Please design the second reduction in a toy robot's gearbox. It takes the drive from one gear and hands it on, slower, to another. Both of these turn on a parallel shaft 11.5 mm away.

Measure along our shaft from the face of the case boss that the piece runs against:
- Our shaft: fixed, steel, 2.5 mm. The piece turns freely on it.
- Driving gear: 14 teeth, profile shift +0.25, teeth from below the boss face up to 2.5.
- Driven gear: 36 teeth, profile shift -0.25, from 5.0 to 7.2.
- Next gear on our own shaft: its toothed face starts at 7.7 and turns at another speed.

All teeth are module 0.5, 20 degrees. The piece turns at about 1,200 rpm in light grease and carries 13 mN m when the motor stalls. Yearly need: 100,000.

With 11.5 mm between shafts at module 0.5, each pair has 46 teeth. The piece is therefore a 32-tooth wheel and a 10-tooth pinion, moulded as one so that no joint carries the torque. Acetal suits small teeth and a bore that runs on steel.

The wheel is 2 mm wide, all of it within the driving gear's teeth. The pinion runs on to 7.3 mm and covers the driven gear fully; at stall it carries 13 / 2.5 = about 5 N. Its profile shift of +0.25 thickens the teeth, and the wheel takes -0.25 to match its partner.

The last 0.3 mm is a plain collar, 3.7 mm across, which keeps the pinion's teeth off the next gear's face. The length of 7.5 mm leaves 0.1 mm at each end. The bore is 2.65 mm, for 0.15 mm of play, and leaves about 0.6 mm under the pinion's roots.

CAD program (CadQuery, mm):

```python
"""Grey gear. z = 0 is the wheel's end face, which lies 0.1 above the boss face that the brief measures from. GREY_Z and YELLOW_Z are measured from the seam of the gearbox's case."""

from math import acos, cos, degrees, pi, radians, sin, tan
import cadquery as cq


def polar(r, angle):
    return (r * cos(radians(angle)), r * sin(radians(angle)))


FINE, SHIFT = 0.5, 0.25  # module of the inside gears, and the profile shift that thickens their pinions' teeth
PINION = 10
GREY = 32
GEAR_BORE = 2.65
GREY_Z = -8.9
YELLOW_Z = (-4, -1.3)
END_PLAY = 0.1


def toothed(teeth, module, shift=0, z=0):
    """Involute spur gear, 20 degrees, with a tooth on the x axis, round roots and 0.2 module of backlash in a pair. A shifted wheel keeps its tips, for a longer contact."""
    pitch = module * teeth / 2
    base, tip = pitch * cos(radians(20)), pitch + (0.95 + max(shift, 0)) * module
    foot, root = (pitch - (depth + max(-shift, 0)) * module for depth in (0.7, 1.2))
    involute = lambda r: tan(acos(min(base / r, 1))) - acos(min(base / r, 1))
    half = lambda r: degrees(module * (pi / 2 - 0.1 + 2 * shift * tan(radians(20))) / 2 / pitch + involute(pitch) - involute(r))
    middle, step = (foot + tip) / 2, 360 / teeth
    profile = cq.Workplane("XY", origin=(0, 0, z)).moveTo(*polar(foot, -half(foot)))
    for k in range(teeth):
        centre = k * step
        profile = (
            profile
            .threePointArc(polar(middle, centre - half(middle)), polar(tip, centre - half(tip)))
            .lineTo(*polar(tip, centre + half(tip)))
            .threePointArc(polar(middle, centre + half(middle)), polar(foot, centre + half(foot)))
            .threePointArc(polar(root, centre + step / 2), polar(foot, centre + step - half(foot)))
        )
    return profile.close()


teeth = GREY
width = 2
length = YELLOW_Z[1] - END_PLAY - GREY_Z

wheel = toothed(teeth, FINE, -SHIFT).extrude(width)
pinion = toothed(PINION, FINE, SHIFT, width).extrude(length - 0.3 - width)
boss = cq.Workplane("XY", origin=(0, 0, length - 0.3)).circle(3.7 / 2).extrude(0.3)

# The bore has a lead-in at its mouth.
result = (
    wheel.union(pinion).union(boss)
    .faces("<Z").workplane(origin=(0, 0, 0))
    .cskHole(GEAR_BORE, GEAR_BORE + 0.5, 90)
)
```
